- Job: holds a ring of six microphones under a robot's roof, and keeps sound inside the housing from reaching them.
- Datum: the centre of the ring.
- Roof: flat underside, with six 2 mm sound holes on a circle of radius 32, one every 60°.
- Microphone board: 76 outside, 40 inside, 12 g, with its ports on the same circle. It has no screw holes.
- The board is placed by hand, and a lead is plugged into its far side.
- Indoors, 10 to 35 °C, with the roof warmed by electronics below.
- One per robot, 3,000 a year.

Since the board has no screw holes, the seal must also be its fixing. Adhesive foam does both, and a flat ring is cut from the sheet in one stroke of a steel-rule die.

The ring is 76 outside, like the board, and 52 inside. This puts the sound holes in the middle of a band 12 mm wide. Each hole is 4 mm, so 4 mm of foam seals it on either side, and the 2 mm hole in the roof may sit 1 mm off centre without being covered.

The foam is 1.5 thick and is only bonded, not squeezed. About 2,300 mm² of adhesive carries 12 g, so the lead's pull matters more than the weight.

The part in CadQuery (millimetres):

```python
"""Microphone gasket."""

import cadquery as cq

MIC_RING = 32
MIC_TAPE = 1.5


def make_microphone_gasket():
    return (
        cq.Workplane("XY")
        .circle(MIC_RING + 6)
        .circle(MIC_RING - 6)
        .extrude(MIC_TAPE)
        .cut(
            cq.Workplane("XY")
            .polarArray(MIC_RING, 0, 360, 6)
            .circle(4 / 2)
            .extrude(MIC_TAPE)
        )
    )


result = make_microphone_gasket()
```
